- Floor of the fan housing in a desk vacuum. It guards the fan, holds the filter, seals to the dust cup and keeps the cup from turning loose.
- Datum: its underside, z = 0; angles anticlockwise from above.
- Above: housing walls end at z = 1.6. Impeller 42 mm across, blades from z = 2.5, drawing 0.8 l/s through the centre. A 6 mm probe must not reach it.
- Round it: a bore of 76 mm, with three ledges inward to radius 36.8, from 3.2 mm clockwise to 6.8 anticlockwise of −7°, 113° and 233°. A 1 mm rib at −42° keys it.
- Three 2 mm screws on radius 30, from 0°.
- Cup: bore 70.5 mm, top at −0.2. Lugs 10.4 mm long on the three angles, tops at −0.7, outer radius 37.8; they open clockwise.
- Filter: ring 50.2 mm with a 0.5 mm felt on top; two barbs at radius 25.95 end 1.55 mm below the felt.
- 50,000 a year.

Five jobs meet in one 1.6 mm plate, which I mould in ABS. Its core opens in two stages, so that the filter's bead comes free.

The central grille has a hub, a ring and six spokes with openings 4.0 mm wide, too small for the probe. A spigot of 70.2 mm enters the cup's bore with 0.15 mm of play and needs no gasket.

The felt rests on a ring 2.4 mm below the plate, so air can spread behind it, and ribs keep it off the plate. A collar of 52 mm bore surrounds the filter. Its 0.5 mm bead catches the barbs by 0.45 mm.

The lock is an arm cut free by a 1 mm slit at the rim, 3 mm deep and tapering to its end. Its nose hangs to −1.5, 0.8 mm below the lug's top. The locking flank is 45°. The opening flank is only 30°, because the lug then pushes toward the arm's root and a steep one could lock itself.

Notches pass the ledges and the key rib.

The model, in FreeCAD:

```python
"""Inlet plate. Floor of the scroll, with finger grille, filter collar, air seal and the lock's detent"""

import math
import FreeCAD as App
import Part
from FreeCAD import Vector

BODY_R = 40
INNER_WALL = 1.6
RIB = 1.2
THIN_RIB = 1
DRAFT = 1
PLAY = 0.2
LEAD_IN = 0.4
CASE_SCREW_R = 30
CLEAR_D = 2.3
GATE_ROOM = 0.6
LOCK_ANGLE = -7
KEY_ANGLE = -42
LEDGE_Y = -3.2
STOP_W = 1.6
LUG_W = 10.4
DETENT_ROOT, DETENT_END, DETENT_FOOT, DETENT_T = -36, -7, 10, 3  # sprung arm: angles from its lug, and depth
NOSE_R, NOSE_Y, NOSE_H, NOSE_TIP, ARM_ROOM = 36.75, -6.6, 1.5, 0.5, 3.5  # the nose drops 0.8 behind the lug; room past the arm's end
LOCK_FLANK, UNLOCK_FLANK = 45, 30  # slopes of the nose: the flatter one meets the lug as it pushes toward the arm's root
PLATE_R, SPIGOT_R, SPIGOT_H, PLATE_RIB_H, SLIT_W, NOTCH_PLAY = 37.7, 35.1, 5, 2.2, 1, 0.5
GRILLE_R, GRILLE_RING, GRILLE_HUB, SPOKES = 12, 7.4, 2.8, 6
FILTER_R, FILTER_SEAT, FILTER_COLLAR_H, PLENUM = 26, 2.6, 6.3, 2.4
FILTER_NIP = 0.4
BEAD, BEAD_Z = 0.5, 1.5  # snap bead in the collar, and where its ramp begins under the felt


def lean(height, angle=DRAFT):
    """How far a drafted wall of that height leans."""
    return height * math.tan(math.radians(angle))


def polar(radius, angle):
    return radius * math.cos(math.radians(angle)), radius * math.sin(math.radians(angle))


CASE_SCREWS = [polar(CASE_SCREW_R, 120 * k) for k in range(3)]
STATIONS = [LOCK_ANGLE + 120 * k for k in range(3)]
DETENT_ANGLE = LOCK_ANGLE + 120
ARM_TIP = polar(PLATE_R, DETENT_ANGLE + DETENT_END)
ARM_Y = polar(SPIGOT_R + PLAY / 2 + SLIT_W, DETENT_ANGLE + DETENT_ROOT)[1]


def spun(shape, angle):
    """A copy of the shape, turned about Z."""
    return shape.rotated(Vector(0, 0, 0), Vector(0, 0, 1), angle)


def turned(*profile, arc=360):
    """A body of revolution about Z from (radius, z) corners."""
    points = [Vector(r, 0, z) for r, z in profile]
    face = Part.Face(Part.makePolygon(points + points[:1]))
    return face.revolve(Vector(0, 0, 0), Vector(0, 0, 1), arc)


def ring(inner, outer, root, tip):
    """A round wall from level root to level tip, drafted on both sides to these radii at the tip."""
    grow = lean(abs(tip - root))
    return turned((inner - grow, root), (outer + grow, root), (outer, tip), (inner, tip))


def rib(start, end, height, angle):
    """A drafted rib under the plate, between two distances from the axis."""
    wires = []
    for z, inset in ((0, 0), (-height, lean(height))):
        x1, x2, y = start + inset, end - inset, RIB / 2 - inset
        wires.append(Part.makePolygon([Vector(x1, -y, z), Vector(x2, -y, z), Vector(x2, y, z),
                                       Vector(x1, y, z), Vector(x1, -y, z)]))
    return spun(Part.makeLoft(wires, True, True), angle)


slit = SPIGOT_R + PLAY / 2 + SLIT_W / 2
corners = [(-NOSE_TIP / 2 - lean(NOSE_H, 90 - LOCK_FLANK), 0), (-NOSE_TIP / 2, -NOSE_H), (NOSE_TIP / 2, -NOSE_H),
           (NOSE_TIP / 2 + lean(NOSE_H, 90 - UNLOCK_FLANK), 0)]
points = [Vector(SPIGOT_R, NOSE_Y + y, z) for y, z in corners]
nose = Part.Face(Part.makePolygon(points + points[:1])).extrude(Vector(BODY_R - SPIGOT_R, 0, 0))
nose = nose.common(turned((NOSE_R, 0), (PLATE_R, 0), (PLATE_R, -NOSE_H), (NOSE_R, -NOSE_H)))

taper_h = NOSE_H + DETENT_T
taper = Part.makeBox(-ARM_TIP[0], INNER_WALL, taper_h, Vector(ARM_TIP[0], ARM_Y - INNER_WALL, -NOSE_H))
taper = taper.fuse(Part.makeBox(ARM_ROOM, 2 * ARM_ROOM, taper_h, Vector(ARM_TIP[0] - ARM_ROOM, ARM_Y - ARM_ROOM, -NOSE_H)))
taper = taper.cut(Part.makeCylinder(slit, taper_h, Vector(0, 0, -NOSE_H)))

plate = Part.makeCylinder(PLATE_R, INNER_WALL).cut(Part.makeCylinder(GRILLE_R, INNER_WALL))
grille = [Part.makeCylinder(GRILLE_RING + RIB / 2, INNER_WALL).cut(Part.makeCylinder(GRILLE_RING - RIB / 2, INNER_WALL)),
          Part.makeCylinder(GRILLE_HUB, INNER_WALL)]
for k in range(SPOKES):
    grille.append(spun(Part.makeBox(GRILLE_R + 1, RIB, INNER_WALL, Vector(0, -RIB / 2, 0)), 360 / SPOKES * k))
plate = plate.multiFuse(grille).removeSplitter()

for x, y in CASE_SCREWS:
    plate = plate.cut(Part.makeCylinder(CLEAR_D / 2, INNER_WALL, Vector(x, y, 0)))
# Notches pass the body's ledges and key rib; a slit frees the detent's arm
notch = Part.makeBox(BODY_R - slit, LUG_W / 2 + STOP_W - LEDGE_Y + 2 * NOTCH_PLAY, INNER_WALL,
                     Vector(slit, LEDGE_Y - NOTCH_PLAY, 0))
for station in STATIONS:
    plate = plate.cut(spun(notch, station))
key_w = THIN_RIB + 2 * NOTCH_PLAY
plate = plate.cut(spun(Part.makeBox(BODY_R - slit, key_w, INNER_WALL, Vector(slit, -key_w / 2, 0)), KEY_ANGLE))

start, end = DETENT_ANGLE + DETENT_ROOT, DETENT_ANGLE + DETENT_END + 3
middle = (start + end) / 2
inner, outer = slit - SLIT_W / 2, slit + SLIT_W / 2
start_cap = Vector(*polar(slit, start)) + Vector(*polar(SLIT_W / 2, start - 90))
end_cap = Vector(*polar(slit, end)) + Vector(*polar(SLIT_W / 2, end + 90))
arm = Part.Wire([
    Part.Arc(Vector(*polar(outer, start)), Vector(*polar(outer, middle)), Vector(*polar(outer, end))).toShape(),
    Part.Arc(Vector(*polar(outer, end)), end_cap, Vector(*polar(inner, end))).toShape(),
    Part.Arc(Vector(*polar(inner, end)), Vector(*polar(inner, middle)), Vector(*polar(inner, start))).toShape(),
    Part.Arc(Vector(*polar(inner, start)), start_cap, Vector(*polar(outer, start))).toShape(),
])
plate = plate.cut(Part.Face(arm).extrude(Vector(0, 0, INNER_WALL)))
# A flat on the rim makes room for the gate's scar
plate = plate.cut(Part.makeBox(PLATE_R, PLATE_R, INNER_WALL, Vector(-PLATE_R / 2, GATE_ROOM - 2 * PLATE_R, 0)))

# Detent: the arm is deeper than the plate, tapers to its end, and carries the nose there
detent = turned((outer, INNER_WALL), (PLATE_R, INNER_WALL), (PLATE_R, DETENT_T), (outer, DETENT_T),
                arc=DETENT_FOOT - DETENT_ROOT + DETENT_END + 1)
detent = spun(detent, DETENT_ANGLE + DETENT_ROOT - DETENT_FOOT)
plate = plate.multiFuse([detent, spun(nose, DETENT_ANGLE)]).removeSplitter()
plate = plate.cut(taper)

# Spigot that laps the cup's bore with 0.15 of play, with a lead-in
spigot = turned((SPIGOT_R - RIB - 2 * lean(SPIGOT_H), 0), (SPIGOT_R, 0), (SPIGOT_R - lean(SPIGOT_H - LEAD_IN), LEAD_IN - SPIGOT_H),
                (SPIGOT_R - lean(SPIGOT_H) - LEAD_IN, -SPIGOT_H), (SPIGOT_R - RIB - lean(SPIGOT_H), -SPIGOT_H))
# Filter collar with its snap bead, and the seat inside it; ribs keep the disc off the plate and deepen the grille's spokes
ramp, seat = -PLENUM - FILTER_NIP - BEAD_Z, FILTER_R - FILTER_SEAT
collar = turned((FILTER_R + lean(ramp), 0), (FILTER_R + RIB + lean(FILTER_COLLAR_H), 0), (FILTER_R + RIB, -FILTER_COLLAR_H), (FILTER_R + PLAY, -FILTER_COLLAR_H),
                (FILTER_R - BEAD, ramp - 2 * BEAD), (FILTER_R - BEAD, ramp - BEAD), (FILTER_R, ramp))
plate = plate.multiFuse([spigot, collar, ring(seat, seat + RIB, 0, -PLENUM)]).removeSplitter()

ribs = [rib(GRILLE_R + 3, seat + RIB / 2, PLENUM, (180 + 360 * k) / SPOKES) for k in range(SPOKES)]
# Each of these spans two opposite spokes
ribs += [rib(-seat - RIB / 2, seat + RIB / 2, PLENUM, 360 / SPOKES * k) for k in range(SPOKES // 2)]
# Ribs between collar and spigot keep the plate flat; they end well above the bead
ribs += [rib(FILTER_R + RIB / 2, SPIGOT_R - RIB / 2, PLATE_RIB_H, (90 + 180 * k) / SPOKES) for k in range(2 * SPOKES)]
plate = plate.multiFuse(ribs).removeSplitter()

result = plate
Part.show(result)
```
